- Left wall of a rack for 25 steel film frames; 3,000 a year.
- Datum: x from the rack's middle plane, y rearwards from mid-depth, z from the table.
- Frames: 276 over flats, 1.2 thick, 0.2 kg. Undersides z 12 to 164.4, pitch 6.35, within 0.2 overall. They enter from the front, 1.5 off in height, 2 sideways; seated, they span y ±138.
- Machine blocks: x 145.
- Top plate: ends at x 132, z 174 to 188; M3 threads at y ±53.5, z 183.
- Two 18 × 6 crossbars: end at x 134, y −16.5 and 117.5, z 4.5; M3 end threads.
- Stop bar: x 129 to 139, y 71.5 to 81.5, z 3 to 170; M3 threads at z 13, 160.
- At x 138, y 0: 4.03 × 7 pin shank above; 5 × 5.5 pin enters below.
- Loads: 105 N down, 150 N up through the top plate.
- Washed; must drain.

Holding 0.2 mm over 25 seats calls for slots milled from one zero. I use 6061-T6 plate, 12 mm thick, with its outer face at x 144, inside the blocks.

Slots 7 mm deep put the root at x 139, 1 mm beyond a centred frame, and leave 5 mm of wall. A frame 1 mm off to the far side still has 5 mm of rib under it. The slots are 4.8 mm high, so a 4 mm cutter fits, and they run right through to drain.

A 7 mm bevel and flared mouths catch frames that arrive off level. They thin the rib noses to about 0.5 mm.

The stop's recess crosses the ribs at slot depth. It is 12 mm wide, with a round end for the cutter. Crossbar seats are 2 mm deep and keep the bars from turning. Counterbores 3.2 mm deep and countersinks keep screw heads clear of the blocks.

The pin gets a 4 mm hole, reamed to H7 so that its 4.03 mm shank presses in tight, and the pin below a 5.5 mm socket, 7 mm deep.

The part in CadQuery (millimetres):

```python
"""Left plate. Its rib tips lie at x = 0, 132 from the rack's middle plane, and its outer face at x = -12."""

from math import radians, sqrt, tan
import cadquery as cq

DEPTH = 276
HEIGHT = 188
PLATE_T, CORNER_R = 12, 2
FRONT = -DEPTH / 2
BEVEL, BEVEL_R = 7, 3
SLOTS, PITCH, FIRST_SEAT = 25, 6.35, 12
SLOT_W, SLOT_DEPTH, SLOT_R = 4.8, 7, 0.5
MOUTH_W, MOUTH_DEPTH, MOUTH_R = 5.6, 9, 2
FUNNEL_R = 3  # runs 0.7 outside the bevel, and tapers the ribs' noses to 0.5
FUNNEL_ENDS = [(x, FRONT + BEVEL - 1 - x) for x in (-2, 5.5)]
SLOT_Z = FIRST_SEAT + SLOT_W / 2
TOP_W = 113
TOP_H = 14
RIM = 6
AXIS_H = 9  # screws over the top plate's underside
TOP_Z = HEIGHT - TOP_H
AXIS_Z = TOP_Z + AXIS_H
RIM_YS = (-(TOP_W - RIM) / 2, (TOP_W - RIM) / 2)
BAR_YS, BAR_Z = (-16.5, 117.5), 4.5
SEAT_L, SEAT_W = 24.5, 6.3
SEAT_DEPTH = 2
STOP_L = 167
STOP_Y, STOP_Z = 76.5, 3
STOP_HOLES = (10, STOP_L - 10)
RECESS_W, RECESS_DEPTH, RECESS_TOP = 12, SLOT_DEPTH, 182
M3_CLEAR = 3.4
CBORE_D, CBORE_DEPTH, CSINK_D = 6, 3.2, 6.72
CAP_SCREWS = [(y, AXIS_Z) for y in RIM_YS] + [(y, BAR_Z) for y in BAR_YS]
STOP_SCREWS = [(STOP_Y, STOP_Z + z) for z in STOP_HOLES]
POINT = tan(radians(31))  # slope of a drill's point
PIN_HOLE, PIN_HOLE_DEPTH = 4, 10
SOCKET_D, SOCKET_DEPTH = 5.5, 7


def blind_hole(d, depth):
    """A drilled hole with its point, from z = 0 downward."""
    return (
        cq.Workplane("XZ")
        .polyline([(0, 0), (0, -depth - d / 2 * POINT), (d / 2, -depth), (d / 2, 0)])
        .close()
        .revolve(360, (0, 0, 0), (0, 1, 0))
    )


def rounded_rect(width, height, r):
    return cq.Sketch().rect(width, height).vertices().fillet(r)


def frame_slot():
    """One slot, with a mouth that opens in height and depth, and a funnel along the bevel."""
    mouth = (
        cq.Workplane("XZ", origin=(0, FRONT, 0))
        .placeSketch(
            rounded_rect(2 * MOUTH_DEPTH, MOUTH_W, MOUTH_R),
            rounded_rect(2 * SLOT_DEPTH, SLOT_W, MOUTH_R).moved(cq.Location(cq.Vector(0, 0, -BEVEL))),
        )
        .loft(ruled=True)
    )
    slot = (
        cq.Workplane("XZ")
        .placeSketch(rounded_rect(2 * SLOT_DEPTH, SLOT_W, SLOT_R))
        .extrude(DEPTH / 2, both=True)
    )
    outer, inner = (cq.Vector(x, y, 0) for x, y in FUNNEL_ENDS)
    length = (inner - outer).Length
    mid = FUNNEL_R * sqrt(0.5)
    funnel = (
        cq.Workplane(cq.Plane(origin=outer, xDir=inner - outer, normal=(0, 0, 1)))
        .moveTo(-FUNNEL_R, 0)
        .threePointArc((-mid, -mid), (0, -FUNNEL_R))
        .lineTo(length, -FUNNEL_R)
        .threePointArc((length + mid, -mid), (length + FUNNEL_R, 0))
        .close()
        .revolve(360, (0, 0, 0), (1, 0, 0))
    )
    return mouth.union(slot).union(funnel)


def side_plate():
    """The rib tips lie at x = 0, the outer face at x = PLATE_T."""
    outline = (
        cq.Workplane("XY")
        .box(PLATE_T, DEPTH, HEIGHT, centered=(False, True, False))
        .edges("|X")
        .fillet(CORNER_R)
    )
    plate = (
        cq.Workplane("XY")
        .polyline([(BEVEL, FRONT), (PLATE_T, FRONT), (PLATE_T, -FRONT), (0, -FRONT), (0, FRONT + BEVEL)])
        .close()
        .extrude(HEIGHT)
        .edges("|Z")
        .filter(lambda e: e.Center().x + e.Center().y < FRONT + BEVEL + 1)
        .fillet(BEVEL_R)
        .intersect(outline)
    )
    slot = frame_slot().val()
    plate = plate.pushPoints([(0, 0, SLOT_Z + i * PITCH) for i in range(SLOTS)]).eachpoint(
        lambda loc: slot.moved(loc), combine="cut"
    )
    # recess for the rear stop, open at the bottom
    recess = (
        cq.Workplane("YZ")
        .center(STOP_Y, 0)
        .slot2D(2 * RECESS_TOP, RECESS_W, 90)
        .extrude(RECESS_DEPTH)
    )
    # seats for the crossbars
    seats = (
        cq.Workplane("YZ")
        .pushPoints([(y, BAR_Z) for y in BAR_YS])
        .slot2D(SEAT_L, SEAT_W)
        .extrude(SEAT_DEPTH)
    )
    outer_face = cq.Workplane("YZ", origin=(PLATE_T, 0, 0))
    pin_hole = blind_hole(PIN_HOLE, PIN_HOLE_DEPTH).translate((PLATE_T / 2, 0, HEIGHT))
    socket = (
        blind_hole(SOCKET_D, SOCKET_DEPTH)
        .rotate((0, 0, 0), (1, 0, 0), 180)
        .translate((PLATE_T / 2, 0, 0))
    )
    return (
        plate.cut(recess)
        .cut(seats)
        .copyWorkplane(outer_face)
        .pushPoints(CAP_SCREWS)
        .cboreHole(M3_CLEAR, CBORE_D, CBORE_DEPTH)
        .copyWorkplane(outer_face)
        .pushPoints(STOP_SCREWS)
        .cskHole(M3_CLEAR, CSINK_D, 90)
        .cut(pin_hole)
        .cut(socket)
    )


result = side_plate().mirror("YZ")
```
